The user holds, turns and pushes a drug injector by this part. Its datum is the seat on the hub's rim, with up toward the port.

- Hub: 20.7 mm outside, bore 18.07 mm at the rim and 17.9 mm at its floor, 9.7 mm down. Four windows, 2.8 mm wide with tops at -5.7 mm, lie 6 mm either side of X. Two 1.2 mm dogs on X, from 7.4 mm radius outward, end at -5.2 mm. The hub's needle must be centred from 8 mm before it seats.
- Sleeve: an 11.8 mm tube with two opposed lugs, 4 mm wide, 13.7 mm across, undersides at 18.45 mm. They start on Y and bear a 35 N push. After a 90 degree turn in this part, clockwise seen from above and stopped both ways, they slide down 21 mm.
- Piston: two keys on Y, 2.1 mm wide, 13.6 mm across. They slide 21 mm and stop with their tops at 16.9 mm under a 35 N pull.

Syringe torque is 0.12 N m. The drug doesn't touch it. Make 10 million yearly.

Two kinds of groove do the sorting. Open ones on X, 4.3 mm wide, let the sleeve's lugs through only after the quarter turn. Blind ones on Y, 2.3 mm wide, stop the keys at 16.9 mm. A ledge at 18.3 mm carries the lugs until then, and two lands on it end the turn both ways.

The part is injection moulded in ABS, stiff enough for a ledge only 1.4 mm thick over the keys. Cores from both ends meet at the ledge, so every groove opens toward one end.

The bore leaves the sleeve 0.08 mm a side. The waist is 16.2 mm, and four finger hollows lie between the grooves, where there is wall to spare.

A 9 mm skirt enters the hub 1 mm before centring is needed. Slits free four barbed arms for the windows, four crush ribs take out the play, and flared notches find the dogs and pass the torque.

The part in build123d (millimetres):

```python
"""Grip cylinder."""

from math import radians, tan
from build123d import *

STROKE = 21
PLAY = 0.15
CLOSE_PLAY, GUIDE_PLAY = 0.1, 0.08  # a side: at the keys, skirt and dogs, and above the barbs; and of the sleeve in the grip
DRAFT = 0.5
HUB_R = 10.35
HUB_BORE_R = 8.95
HUB_FLOOR = 7.8
HUB_TOP = 17.5
WINDOW_Y = 6
WINDOW_W = 2.8
WINDOW_TOP = 11.8
DOG_W = 1.2
DOG_TOP = 12.3
GRIP_H, WAIST_R, RIM_R, MOUTH_R = 20.8, 8.1, 9, 7.95
FOOT_EDGE, FOOT_H, FLARE_Z, RIM_Z = 0.9, 2.6, 15.5, 18.8
HOLLOW_Z, HOLLOW_H, HOLLOW_DEPTH, HOLLOW_R, HOLLOW_END_R, HOLLOW_ANGLE = 10.1, 14.2, 0.9, 50, 2, 45
LEDGE, LAND_H, LAND_WALL = 18.3, 2.1, 0.9
GUIDE_ANGLES, GUIDE_W, GUIDE_H, GUIDE_R = (21, 37), 1, 1.7, 7
SKIRT_H, SKIRT_WALL, CHEEK_T, NOTCH_FLARE = 9, 1.2, 1.4, 1.2
ARM_H, ARM_W, ARM_ANGLE, BARB = 7.2, 5.6, 44, 0.45
SLIT_W, SLIT_ANGLE = 1.2, 18  # to each side of an arm
CRUSH_W, CRUSH_H, CRUSH = 0.6, 3.5, 0.04
SLEEVE_R = 5.9
BAND_W = 4
LUG_R = 6.85
KEY_W = 2.1
KEY_H = 5.6
KEY_R = 6.8
SLOPE = tan(radians(DRAFT))
PISTON_Z = HUB_FLOOR + STROKE
HUB_MOUTH_R = HUB_BORE_R + SLOPE * (HUB_TOP - HUB_FLOOR)
SKIRT_R = HUB_BORE_R - CLOSE_PLAY
SKIRT_BORE_R = SKIRT_R - SKIRT_WALL
GRIP_BORE_R = SLEEVE_R + GUIDE_PLAY
ON_BASE = (Align.CENTER, Align.CENTER, Align.MIN)
OUTWARD = (Align.MIN, Align.CENTER)


def bar(radius, width, angle=0):
    """A strip along Y across a circle: the outline of two opposite bands, lugs or grooves."""
    with BuildSketch() as strip:
        Circle(radius)
        Rectangle(width, 3 * radius, rotation=angle, mode=Mode.INTERSECT)
    return strip.sketch


def corner(sketch, x, y):
    return sketch.vertices().sort_by_distance((x, y, 0))[0]


groove_w, key_groove_w, notch_w = BAND_W + 2 * PLAY, KEY_W + 2 * CLOSE_PLAY, DOG_W + 2 * CLOSE_PLAY
key_stop, barb_top = PISTON_Z + KEY_H - HUB_TOP, WINDOW_TOP - CLOSE_PLAY - HUB_TOP
skirt_end, bore_h = Plane.XY.offset(-SKIRT_H), LEDGE + SKIRT_H
grow = SLOPE * bore_h
with BuildPart() as crush_rib:  # four of them centre the skirt in the hub without play
    with BuildSketch(Plane.XZ):
        Polygon((SKIRT_R - 0.1, 0), (SKIRT_R - 0.1, -CRUSH_H - 1),
                (HUB_MOUTH_R + CRUSH - SLOPE * CRUSH_H, -CRUSH_H), (HUB_MOUTH_R + CRUSH, 0), align=None)
    extrude(amount=CRUSH_W / 2, both=True)
with BuildPart() as hollow:
    Cylinder(HOLLOW_R, HOLLOW_H)
    fillet(hollow.edges().filter_by(GeomType.CIRCLE), HOLLOW_END_R)
with BuildPart() as barbs:  # they catch in the hub's windows
    with BuildSketch(Plane.XZ):
        Polygon((SKIRT_R - 0.2, -ARM_H), (SKIRT_R, -ARM_H), (HUB_BORE_R + BARB, barb_top - 0.3),
                (HUB_BORE_R + BARB, barb_top), (SKIRT_R - 0.2, barb_top), align=None)
    revolve()
    with BuildSketch(), GridLocations(0, 2 * WINDOW_Y, 1, 2):
        Rectangle(2 * HUB_R, WINDOW_W - 2 * PLAY)
    extrude(amount=-SKIRT_H, mode=Mode.INTERSECT)
with BuildSketch() as land:
    with Locations((groove_w / 2, groove_w / 2)):
        Rectangle(RIM_R, RIM_R, align=Align.MIN)
    Circle(GRIP_BORE_R, mode=Mode.SUBTRACT)
    offset(amount=-LAND_WALL, mode=Mode.SUBTRACT)
    Circle(MOUTH_R + 0.2, mode=Mode.INTERSECT)
with BuildPart() as grip:
    with BuildSketch(Plane.XZ) as section:
        with BuildLine():
            Polyline((RIM_R, RIM_Z), (RIM_R, GRIP_H), (MOUTH_R, GRIP_H), (MOUTH_R - 0.1, LEDGE), (0, LEDGE),
                     (0, FOOT_H), (GRIP_BORE_R, FOOT_H), (SKIRT_BORE_R, 0.5), (SKIRT_BORE_R + 0.1, -SKIRT_H),
                     (SKIRT_R, -SKIRT_H), (SKIRT_R, 0), (HUB_R, 0), (HUB_R, FOOT_EDGE), (WAIST_R, FOOT_H),
                     (WAIST_R, FLARE_Z))
            TangentArc((WAIST_R, FLARE_Z), (RIM_R, RIM_Z), tangent=(0, 1))
        make_face()
        fillet(corner(section, WAIST_R, FOOT_H), 1)
        fillet(corner(section, HUB_R, FOOT_EDGE), 0.4)
        fillet([corner(section, RIM_R, RIM_Z), corner(section, RIM_R, GRIP_H)], 0.6)
    revolve()
    with Locations((0, 0, HOLLOW_Z)), PolarLocations(WAIST_R - HOLLOW_DEPTH + HOLLOW_R, 4, HOLLOW_ANGLE):
        add(hollow, mode=Mode.SUBTRACT)
    fillet(grip.edges(Select.NEW), 0.8)
    # on the ledge two cored lands end the quarter turn both ways, and small ribs steady the lugs on their way
    with BuildSketch(Plane.XY.offset(LEDGE)), PolarLocations(0, 2, start_angle=90):
        add(land)
    extrude(amount=LAND_H)
    with BuildSketch(Plane.XY.offset(LEDGE)):
        for angle in GUIDE_ANGLES:
            with PolarLocations(GUIDE_R, 2, start_angle=angle):
                RectangleRounded(1.3, GUIDE_W, 0.3, align=OUTWARD)
    extrude(amount=GUIDE_H)
    # cheeks carry the key grooves on through the skirt
    with BuildSketch(Plane.XY.offset(FOOT_H)):
        add(bar(WAIST_R - 0.1, key_groove_w + 2 * CHEEK_T))
    extrude(amount=-FOOT_H - SKIRT_H, taper=DRAFT)
    # the bore, open grooves for the sleeve's lugs and blind ones for the piston's keys
    with Locations((0, 0, -SKIRT_H)):
        Cone(GRIP_BORE_R + grow, GRIP_BORE_R, bore_h, align=ON_BASE, mode=Mode.SUBTRACT)
    with BuildSketch(skirt_end):
        add(bar(LUG_R + PLAY + grow, groove_w + 2 * grow, 90))
    extrude(amount=bore_h, taper=DRAFT, mode=Mode.SUBTRACT)
    with BuildSketch(skirt_end):
        add(bar(KEY_R + CLOSE_PLAY + grow, key_groove_w + 2 * grow))
    extrude(amount=key_stop + SKIRT_H, taper=DRAFT, mode=Mode.SUBTRACT)
    # slits leave each barb on a springy arm; the rest of the skirt is longer, and pilots the hub
    # before its needle must be centred
    for arm in (ARM_ANGLE, -ARM_ANGLE):
        for angle, width, height in ((arm - SLIT_ANGLE, SLIT_W, SKIRT_H), (arm + SLIT_ANGLE, SLIT_W, SKIRT_H),
                                     (arm, ARM_W, SKIRT_H - ARM_H)):
            with BuildSketch(skirt_end), PolarLocations(SKIRT_BORE_R - 0.4, 2, start_angle=angle):
                Rectangle(2 * SKIRT_WALL, width, align=OUTWARD)
            extrude(amount=height, taper=DRAFT, mode=Mode.SUBTRACT)
    add(barbs)
    with PolarLocations(0, 4):
        add(crush_rib)
    with BuildSketch(Plane.YZ), Locations((0, -SKIRT_H)):  # flared notches find the hub's dogs
        Rectangle(notch_w, 2 * (DOG_TOP - HUB_TOP + SKIRT_H + 0.3))
        RegularPolygon(notch_w / 2 + NOTCH_FLARE, 4)
    extrude(amount=HUB_R, both=True, mode=Mode.SUBTRACT)

result = grip.part
```
